- Centre piece of a small quadcopter: joins four arms, carries board and battery tray, and locates the foam hull.
- Datum: craft's centre, z up from the floor, arms along ±x and ±y. Axes u, v are turned 45°; u points to the tail.
- Arms: 3 mm square rods at z = 36.5, inner ends 5 mm from the centre.
- Board: holes on a 20 mm square along u, v; screws with 1.7 x 4 thread seat at z = 43.8.
- Tray: holes at u ±9, v ±17, seat at z = 24; 1.7 x 5 screws through a 1.4 mm floor.
- Hull: opening of radius 28.5 above z = 38, with a notch 10.6 wide to u = -33.3, roof at z = 41.5.
- Battery top at z = 33.
- Wires rise at (24.5, 6.5), (6.5, 24.5), (-24.5, 6.5) and (6.5, -24.5); battery leads at u = 2.4, v = -21 to -16.
- A fall puts 14 N on each foot, 130 mm out.
- 100,000 a year.

The arms' moments decide this piece. About the middle of a socket, a foot gives 14 x 116 = 1,620 N mm. A socket 18 mm deep spreads that to 6 x 1,620 / (3 x 18²) = 10 MPa on its walls, which ABS bears easily.

The four sleeves form two crossed beams, 6.8 mm wide out to 14 mm from the centre and 5.8 mm beyond, with pairs of 1.7 mm ribs above. A hoop of 10 mm radius ties them together. They end at z = 33.6, just clear of the battery.

A disc 50 mm across and 1.2 mm thick, with a low rim, joins everything, and is notched where wires rise. Four posts reach down to the tray. The board's bosses fall right over the arms, so their screw holes stop at z = 39.2, above the rods. A key 10 mm wide enters the hull's notch, so the hull fits one way only.

It is injection moulded, parting under the disc. Four slides core the sockets, which are shut all round and hold the glue.

The part in CadQuery (millimetres):

```python
"""Frame."""

import math
import cadquery as cq

HEADING = 45
DRIVES = [  # name, angle of the arm, sense (1: anticlockwise from above), angle of the blades, side on which the wires rise
    ("rear left", 0, 1, 275, 1),
    ("rear right", 90, -1, 12, -1),
    ("front right", 180, 1, 89, -1),
    ("front left", 270, -1, 184, 1),
]
DRAFT = 1
WALL = 1.2
LEAD_IN, ROOT_R = 0.3, 0.4
KEY_W = 10
KEY_TO = 33
GLUE = 0.1
ARM = 3
ARM_Z = 36.5
ARM_FROM = 5
ARM_TOP = ARM_Z + ARM / 2
DISC_R, DISC_RIM, HUB_R, HOOP_R, RIB_T = 25, 1.5, 5, 10, 1.7
SLEEVE_TO, SLEEVE_W, RIB_TOP = 23, 5.8, 42.5
DECK_Z = ARM_TOP + 0.5
NOTCH_R, NOTCH_AT, SUPPLY_SLOT = 3, (24.5, 6.5), 6
SCREW = (1.7, 5)
PILOT = 1.35
BOSS_D = 3.8
POST_X, POST_Y = 9, 17
BOARD_HOLES = 20
GROMMET_D = 5
BOARD_SCREW = (1.7, 4)
BOSS_TOP = 43.8
SUPPLY_PADS = [(0.9, -16.3), (3.9, -16.3)]
CELL_Z = 24
SOCKET_AT = (sum(x for x, _ in SUPPLY_PADS) / 2, -21.5)


def lean(angle):
    return math.tan(math.radians(angle))


def turned(x, y, angle):
    c, s = math.cos(math.radians(angle)), math.sin(math.radians(angle))
    return x * c - y * s, x * s + y * c


def about_z(body, angle):
    return body.rotate((0, 0, 0), (0, 0, 1), angle)


def block(x0, x1, y0, y1, z, height):
    """A drafted block on the rectangle x0 to x1, y0 to y1 at level z. It goes down if height is negative."""
    return (
        cq.Workplane("XY", origin=((x0 + x1) / 2, (y0 + y1) / 2, z))
        .rect(x1 - x0, y1 - y0)
        .extrude(height, taper=DRAFT)
    )


def turned_body(*profile):
    """The profile of (radius, height) points, revolved about z."""
    return cq.Workplane("XZ").polyline(profile).close().revolve(360, (0, 0, 0), (0, 1, 0))


def seat(d, z, depth, lead=LEAD_IN, taper=False):
    """A bore from level z with a lead-in; it goes down if depth is negative. With taper it has draft, and d is its size at the floor."""
    way = math.copysign(1, depth)
    mouth = d / 2 + (abs(depth) * lean(DRAFT * 0.55) if taper else 0)
    return turned_body((0, z), (mouth + lead, z), (mouth, z + way * lead), (d / 2, z + depth), (0, z + depth))


def arm_socket(mouth_x, floor_x):
    """A square socket for the arm, shut all round, with draft and a lead-in. The arm stops on its floor, and epoxy fills the gap."""
    size = ARM + GLUE / 2
    mouth = size + 2 * abs(floor_x - mouth_x) * lean(DRAFT * 0.55)
    lead = math.copysign(LEAD_IN, floor_x - mouth_x)
    return (
        cq.Workplane("YZ", origin=(mouth_x, 0, ARM_Z))
        .rect(mouth + LEAD_IN, mouth + LEAD_IN)
        .workplane(offset=lead)
        .rect(mouth, mouth)
        .workplane(offset=floor_x - mouth_x - lead)
        .rect(size, size)
        .loft(ruled=True)
    )


def frame_sockets():
    socket = arm_socket(SLEEVE_TO, ARM_FROM)
    return [about_z(socket, d[1]) for d in DRIVES]


def make_frame():
    """A disc with four arm sleeves and four posts below, the board's bosses above, a hoop through both sides, and a key for the hull."""
    top, under, inner = DECK_Z + WALL, ARM_Z - SLEEVE_W / 2, SLEEVE_W / 2 - WALL
    posts = [turned(x * POST_X, y * POST_Y, HEADING) for x in (1, -1) for y in (1, -1)]
    boss_r, flare = BOARD_HOLES / math.sqrt(2), (BOSS_TOP - top) * lean(DRAFT)
    sleeve = block(-SLEEVE_TO, SLEEVE_TO, -SLEEVE_W / 2, SLEEVE_W / 2, DECK_Z, under - DECK_Z)
    hub = turned_body((HUB_R / 2, under), (HUB_R, under), (HUB_R + flare, DECK_Z), (HUB_R / 2 - flare, DECK_Z))
    hub_core = turned_body((0, under), (HUB_R * 0.7, under), (HUB_R * 0.7 - flare, DECK_Z), (0, DECK_Z))
    ribs = [block(WALL / 2 - DISC_R, DISC_R - WALL / 2, y, y + RIB_T, top, RIB_TOP - top) for y in (inner, -inner - RIB_T)]
    haunch = block(-boss_r, boss_r, -inner - RIB_T, inner + RIB_T, DECK_Z, under - DECK_Z)
    a, b = HOOP_R - RIB_T / 2, HOOP_R + RIB_T / 2
    hoop = turned_body((a, under), (b, under), (b + flare, DECK_Z), (b + flare, top), (b, RIB_TOP), (a, RIB_TOP), (a - flare, top), (a - flare, DECK_Z))
    boss = turned_body((0, top), (GROMMET_D / 2 - 0.2 + flare, top), (GROMMET_D / 2 - 0.2, BOSS_TOP), (0, BOSS_TOP))
    post = turned_body((0, CELL_Z), (BOSS_D / 2 - 0.2, CELL_Z), (BOSS_D / 2, CELL_Z + 0.2), (BOSS_D / 2 + (DECK_Z - CELL_Z) * lean(DRAFT), DECK_Z), (0, DECK_Z))
    post_core = turned_body((0, CELL_Z + SCREW[1] + 2), (0.85, CELL_Z + SCREW[1] + 2), (1, top), (0, top))
    post_pilot = seat(PILOT - 0.05, CELL_Z, SCREW[1], 0.2, taper=True)
    boss_pilot = seat(PILOT - 0.05, BOSS_TOP, -BOARD_SCREW[1] - 0.6, 0.15, taper=True)
    # The key's pocket widens towards its open top
    spread = DISC_RIM * lean(DRAFT)
    pocket = block(-KEY_TO + WALL - spread, spread - DISC_R, WALL - KEY_W / 2 - spread, KEY_W / 2 - WALL + spread, top + DISC_RIM, -DISC_RIM)
    key = block(-KEY_TO, WALL - DISC_R, -KEY_W / 2, KEY_W / 2, DECK_Z, WALL + DISC_RIM).cut(pocket)

    frame = turned_body((0, DECK_Z), (DISC_R, DECK_Z), (DISC_R - 0.05, top + DISC_RIM), (DISC_R - WALL + 0.1, top + DISC_RIM), (DISC_R - WALL, top), (0, top))
    frame = frame.union(about_z(key, HEADING))

    # Notches for the arms' wires, and an open slot for the battery socket's leads
    notches = (
        cq.Workplane("XY", origin=(0, 0, DECK_Z))
        .pushPoints([turned(NOTCH_AT[0], NOTCH_AT[1] * d[4], d[1]) for d in DRIVES])
        .circle(NOTCH_R)
        .extrude(WALL + DISC_RIM)
    )
    slot = (
        cq.Workplane("XY", origin=(*turned(SOCKET_AT[0], -DISC_R, HEADING), DECK_Z))
        .slot2D(2 * (DISC_R + SUPPLY_PADS[0][1] - 0.5) + SUPPLY_SLOT, SUPPLY_SLOT, HEADING + 90)
        .extrude(WALL + DISC_RIM)
    )
    frame = frame.cut(notches).cut(slot)

    # Posts for the tray
    for x, y in posts:
        frame = frame.union(post.translate((x, y, 0)))
    frame = (
        frame.edges("%CIRCLE")
        .filter(lambda e: e.IsClosed() and e.radius() < NOTCH_R and abs(e.Center().z - DECK_Z) < 0.01)
        .fillet(ROOT_R)
    )
    for x, y in posts:
        frame = frame.cut(post_pilot.translate((x, y, 0))).cut(post_core.translate((x, y, 0)))

    # Two crossed beams, hub and hoop carry the arms' moments: a flat drop from 850 mm puts 14 N on each foot
    for angle in (0, 90):
        for part in (sleeve, haunch, *ribs):
            frame = frame.union(about_z(part, angle))
    frame = frame.union(hub).union(hoop)
    for core in (hub_core, *frame_sockets()):
        frame = frame.cut(core)

    # Bosses for the board; their pilots end above the arms
    for angle in (0, 90, 180, 270):
        frame = frame.union(about_z(boss.translate((boss_r, 0, 0)), angle))
        frame = frame.cut(about_z(boss_pilot.translate((boss_r, 0, 0)), angle))
    return frame


result = make_frame()
```
